This post locates a 3.1 kg injector tower on a gas chromatograph; the tower is lowered over it by hand and lifted off again. With the top of the chromatograph's cover as datum, the post fixes into an M6 hole there, at least 8 mm deep. The tower's base has a 6.0 mm reamed hole from 10 to 20 mm above the cover, and its frame continues with a 6.4 mm bore above that. An optical sensor looks for the post between 52 and 64 mm. A 10 N push at the tower's top, 420 mm up, comes onto the post as 4.2 N m. The cover reaches 60 °C, solvent may drip, and no oil is allowed. We need 4,000 a year.

The post has to guide a tower that is put on by hand many times, and carry 4.2 N m. The shaft is 5.95 mm, 0.05 mm under the base's hole, and ends 66 mm up, above the sensor's window. A 10 mm flange seats on the cover, and an 8 mm foot stops 0.5 mm below the base's hole.

Bending gives 4,200/20.7 = 203 MPa in the shaft. In the 4.6 mm thread relief it would be 440 MPa if the flange carried nothing. That is too much for soft stainless, so I use 420, hardened and tempered, which also resists wear and needs no oil.

It is a round part, so it is turned, with the long shaft against the tailstock, and ground after hardening. A 0.8 mm chamfer leads the tower on. A slot of 1.2 x 2 mm in the top takes a screwdriver.

CAD program (CadQuery, mm):

```python
"""Mounting post. Screws into an M6 hole of the chromatograph's inlet cover, down to its flange; the tower is lowered over it."""

import cadquery as cq

POST_D, POST_TOP, POST_SLOT = 5.95, 66, (1.2, 2)
POST_FLANGE, POST_FOOT, POST_THREAD = (10, 2), (8, 9.5), (6, 8)  # across, and high over the inlet cover or deep in it
THREAD_RELIEFS = {4: (3, 1.2), 5: (3.8, 1.5), 6: (4.6, 1.5)}  # behind threaded ends: across, long


def threaded_end(z, long, way, d):
    """Half section of a threaded end from its shoulder at z: relief, thread and chamfer."""
    neck, relief = THREAD_RELIEFS[d]
    return [
        (neck / 2, z),
        (neck / 2, z + way * relief),
        (d / 2, z + way * relief),
        (d / 2, z + way * (long - 0.5)),
        (d / 2 - 0.5, z + way * long),
        (0, z + way * long),
    ]


r, (flange, low), (foot, high), (thread, deep) = POST_D / 2, POST_FLANGE, POST_FOOT, POST_THREAD
post = (
    cq.Workplane("XZ")
    .polyline([
        (0, POST_TOP),
        (r - 0.8, POST_TOP),
        (r, POST_TOP - 0.8),
        (r, high),
        (foot / 2, high),
        (foot / 2, low),
        (flange / 2, low),
        (flange / 2, 0),
        *threaded_end(0, deep, -1, thread),
    ])
    .close()
    .revolve(360, (0, 0), (0, 1))
)
slot = cq.Workplane("XY", origin=(0, 0, POST_TOP)).rect(2 * POST_D, POST_SLOT[0]).extrude(-POST_SLOT[1])

result = post.cut(slot)
```
